The front electronics bay of our spraying drone needs a weatherproof top that also carries its aerials. Measure from the middle of the bay frame's rear lower edge: x right, y forward, z up, in mm.

- The frame's roof is at z = 48. It offers seats at (±122, 70, 72) and (±74, 117, 52), each 3 mm thick and open from below.
- Arm hinges rise to z = 52 outside x = ±150, beyond backs that slant from (±188, 1.5) to (±152, 53), and their pivot screws to 57 outside x = ±196; both must stay free.
- A separate panel, 213 wide, closes the rear; its foot begins at y = 1, and it leans from y = 13 at z = 48 to y = 30 at z = 103.
- Two antennas, 42 across with M12 studs, stand at (±147, 36, 98) and need open sky.
- An upward radar, 40 × 52, fills z = 93 to 109 round (0, 80); its ears screw up against z = 103 at y = 48 and 112.
- A 20 × 20 × 6 compass belongs high and forward, away from the power wires.

Sun, chemicals and daily washing. 5,000 a year.

Radar and compass have to work through or beside this skin, which rules out metal and carbon. I mould it in ASA, 2 mm thick, for sun and weather.

The shape follows what it covers. A low faceted nose spans the frame, and a central hump rises to about z = 115 over the radar, leaving some 3.5 mm above it. The hump's steep front wall gives the compass a seat far from the power wires. Two tapered pedestals lift the antennas to z = 98; each ends in a round collar with a 12.4 mm hole for the stud, tightened from inside.

Four hollow posts drop from the roof to the frame's seats and take tapping screws from below, so no screw hole opens to the rain. The roof is low over the pair at (±122, 70), and their holes are only 7.2 mm deep. A 4.2 × 13 screw goes 10 mm in past the 3 mm seat, so it would bottom there and almost pierce the skin: this pair takes 4.2 × 9.5 screws, which go 6.5 mm in, and the front pair takes 4.2 × 13. Two more bosses hold the radar's ears.

The rear is cut away for the panel and the sides for the hinges. Ahead of the hinges the skirt runs down to z = 20, well below the frame's roof, so that water drips off outside the joint.

Over the hinges the pedestals' lower edge stands at z = 57, 9 mm above the frame's roof, and the opening in that roof reaches out to x = ±150. By itself that edge would let a jet reach the boards. So each pedestal has an inner wall that comes down to the roof between the opening and the hinge, and its rear wall comes down to the roof as far as the inner wall. The inner wall follows the hinge's slanting back, about 1.5 mm clear of it, which leaves 10.7 mm from the middle of the antenna's stud for a socket on its nut. At y = 83 it turns outward to the skirt, where a web runs on down to z = 20 and narrows the gap beside the frame. The wall is 1.2 mm thick at its foot and, with its draft, 2 mm at its top, so a faint sink line may show on the pedestals.

The model, in build123d:

```python
"""Nose cover."""

import functools
import math
from collections import namedtuple
from build123d import *

Z = Vector(0, 0, 1)
BOTH = (1, -1)
WALL = 2  # covers and shells
Arm = namedtuple("Arm", "pin heading roll length fold band")
FRONT = Arm((207, 238, 420), 35, 7, 418, 122, 150)
End = namedtuple("End", "place arm depth shell_screws cover_screws towers")
NOSE = End(Location((0, 215, 394)), FRONT, 126, ((120, 6.5), (50, 119.5)), ((122, 70), (74, 117)), (24, 4))
FRAME_HEIGHT = 48
NOSE_FACES = [((0, 28, 48), (0, -1, 0.03)), ((0, 140, 20), (0, 1, 0.2)), ((160, 60, 20), (0.82, 0.57, 0.05)), ((160, 0, 48), (1, 0, 0.05)),
              ((0, 34, 113), (0, 0.52, 1)), ((102, 34, 113), (0.7, 0.45, 1)), ((0, 0, -10), (0, 0, -1))]
HUMP_FACES = [((0, 24, 48), (0, -1, 0.03)), ((0, 148, 20), (0, 1, 0.15)), ((42, 30, 108), (1, 0.1, 0.3)), ((0, 30, 116), (0, 0.02, 1)),
              ((32, 30, 116), (0.8, 0.09, 1)), ((0, 0, -10), (0, 0, -1))]
ANTENNA_AT = (147, 36)
PEDESTAL_TOP = 98
PEDESTAL_COLLAR = 9
ANTENNA_D = 40
PEDESTAL_FOOT = [(108, 1), (176, 1), (191, 18), (191, 52), (166, 76), (108, 76)]
PEDESTAL_HEAD = [(120, 9), (164, 9), (175, 22), (175, 48), (160, 63), (120, 63)]
NOSE_SKIRT = 20
SEAT_ROOM = 57
HINGE_ROOM = [(146, 59.4), (215.6, -40), (240, -40), (240, 80), (146, 80)]  # free up to SEAT_ROOM
HINGE_WALL = [(186.5, -1), (188, -1), (129.5, 82.5), (150, 82.5), (150, 83.7), (127.2, 83.7)]  # along the hinge's back, then out to the skirt
BULKHEAD_HALF = 105
UP_RADAR_Y, UP_RADAR_Z, UP_RADAR_SCREW = 80, 103, 32


def tan(degrees):
    return math.tan(math.radians(degrees))


def rect(x0, x1, y0, y1):
    return [(x0, y0), (x1, y0), (x1, y1), (x0, y1)]


def each(value, count):
    return list(value) if isinstance(value, (list, tuple)) else [value] * count


def shrunk(corners, by):
    """An anticlockwise outline with its sides moved in, all alike or each by its own amount."""
    p, by, out = [Vector(c) for c in corners], each(by, len(corners)), []
    for k, here in enumerate(p):
        a, b = Z.cross((here - p[k - 1]).normalized()), Z.cross((p[(k + 1) % len(p)] - here).normalized())
        turn = a.cross(b).Z
        out.append((here.X + (by[k - 1] * b.Y - by[k] * a.Y) / turn, here.Y + (by[k] * a.X - by[k - 1] * b.X) / turn))
    return out


def outline(corners, radius=0, inset=0):
    """A polygon with rounded corners, moved in by inset."""
    p, arcs = [Vector(c) for c in shrunk(corners, inset)], []
    for k, (here, r) in enumerate(zip(p, each(radius, len(p)))):
        a, b = (p[k - 1] - here).normalized(), (p[(k + 1) % len(p)] - here).normalized()
        r = r and max(r - min(each(inset, 1)) * math.copysign(1, b.cross(a).Z), 0.3)
        half = math.radians(a.get_angle(b)) / 2
        arcs.append((here + a * r / math.tan(half), here + (a + b).normalized() * (r / math.sin(half) - r), here + b * r / math.tan(half)))
    edges = []
    for k, arc in enumerate(arcs):
        edges.append(Edge.make_line(arcs[k - 1][2], arc[0]))
        if (arc[2] - arc[0]).length > 1e-6:
            edges.append(Edge.make_three_point_arc(*arc))
    return Face(Wire(edges))


def pad(corners, radius, z0, z1, draft=0, on=Plane.XY, inset=0, mode=Mode.ADD):
    """Extrudes an outline from z0 to z1; with draft it narrows toward z1."""
    start = on.offset(z0) * outline(corners, radius, inset)
    if not draft:
        return extrude(start, abs(z1 - z0), dir=on.z_dir * math.copysign(1, z1 - z0), mode=mode)
    return loft([start, on.offset(z1) * outline(corners, radius, inset + abs(z1 - z0) * tan(draft))], ruled=True, mode=mode)


def boss(at, along, d, height, draft=0, mode=Mode.ADD):
    """A round boss, d across at its root."""
    root = Plane(Vector(at), z_dir=Vector(along))
    solid = Solid.make_cone(d / 2, d / 2 - height * tan(draft), height, root) if draft else Solid.make_cylinder(d / 2, height, root)
    return add(solid, mode=mode)


def bore(at, along, d, depth, draft=0):
    """A cored hole, d across at its mouth."""
    return boss(at, along, d, depth, draft, Mode.SUBTRACT)


def faceted(faces, radius, inset=0, fore_and_aft=False, extra=()):
    """A body bounded by flat faces and their mirror images, with every edge blended."""
    planes = {(x * p[0], y * p[1], p[2], x * n[0], y * n[1], n[2]) for p, n in faces for x in BOTH for y in (BOTH if fore_and_aft else (1,))}
    with BuildPart(mode=Mode.PRIVATE) as body:
        Box(1500, 1500, 1500)
        for row in [*sorted(planes), *[(*p, *n) for p, n in extra]]:
            split(bisect_by=Plane(row[:3], z_dir=row[3:]).offset(-radius), keep=Keep.BOTTOM)
        offset(amount=radius - inset, kind=Kind.ARC)
    return body.part


def tower_tops(end):
    """Where a cover's posts stand on the frame."""
    return [Vector(side * x, y, FRAME_HEIGHT + rise) for (x, y), rise in zip(end.cover_screws, end.towers) for side in BOTH]


def cover_bosses(end, form):
    """Posts from a cover's roof down to the frame."""
    with BuildPart(mode=Mode.PRIVATE) as posts:
        for foot in tower_tops(end):
            roof = min(p.Z for p, _ in form(WALL).find_intersection_points(Axis(foot, Z)) if p.Z > FRAME_HEIGHT)
            boss(foot, Z, 8.4, 40, -1)
            bore(foot, Z, 3.4, roof - foot.Z - 1, 0.5)
        add(form(0.75 * WALL), mode=Mode.INTERSECT)
    return posts.part


@functools.cache
def nose_form(inset=0):
    with BuildPart(mode=Mode.PRIVATE) as form:
        levels = [(PEDESTAL_FOOT, 10, 30, inset - 1), (PEDESTAL_FOOT, 10, 62, inset), (PEDESTAL_HEAD, 20, PEDESTAL_TOP - PEDESTAL_COLLAR - inset, 0.7 * inset)]
        loft([Plane.XY.offset(z) * outline(corners, r, i) for corners, r, z, i in levels], ruled=True)
        boss((*ANTENNA_AT, PEDESTAL_TOP - inset), -Z, ANTENNA_D + 11 - 2 * inset, PEDESTAL_COLLAR + 1, -3)
        mirror(about=Plane.YZ)
        add(faceted(NOSE_FACES, 5, inset))
        add(faceted(HUMP_FACES, 7, inset))
    return form.part


def nose_cutaway():
    """What the nose cover leaves free: the frame, the hinge seats and the bulkhead."""
    with BuildPart(mode=Mode.PRIVATE) as room:
        pad(rect(-250, 250, -50, 200), 0, -60, NOSE_SKIRT)
        pad(rect(-250, 250, -50, 82), 0, NOSE_SKIRT - 1, FRAME_HEIGHT, 3)
        for side in BOTH:
            pad([(side * x, y) for x, y in HINGE_ROOM[::side]], 0, FRAME_HEIGHT - 1, SEAT_ROOM, 3)
        pad(rect(-BULKHEAD_HALF - 2, BULKHEAD_HALF + 2, -20, 36), 0, FRAME_HEIGHT - 1, 104, 1)
    return room.part


def hinge_walls():
    """Inner walls under the pedestals that keep a jet from the frame's opening."""
    with BuildPart(mode=Mode.PRIVATE) as walls:
        for side in BOTH:
            pad([(side * x, y) for x, y in HINGE_WALL[::side]], 0, FRAME_HEIGHT, PEDESTAL_TOP, -0.5)
            pad(rect(*sorted((side * 135.5, side * 150)), 82.5, 83.7), 0, NOSE_SKIRT, PEDESTAL_TOP, -0.5)  # web between frame and skirt
        add(nose_form(0.75 * WALL), mode=Mode.INTERSECT)
    return walls.part


with BuildPart() as cover:
    add(nose_form())
    add(nose_form(WALL), mode=Mode.SUBTRACT)
    add(nose_cutaway(), mode=Mode.SUBTRACT)
    add(hinge_walls())
    add(cover_bosses(NOSE, nose_form))  # screws 4.2 x 9.5 at x = 122, 4.2 x 13 at x = 74
    for side in BOTH:
        bore((side * ANTENNA_AT[0], ANTENNA_AT[1], PEDESTAL_TOP - WALL), Z, 12.4, WALL)
        boss((0, UP_RADAR_Y + side * UP_RADAR_SCREW, UP_RADAR_Z), Z, 6, 10.6 - 0.6 * side, -1)
        bore((0, UP_RADAR_Y + side * UP_RADAR_SCREW, UP_RADAR_Z), Z, 2.3, 9)

result = cover.part
```
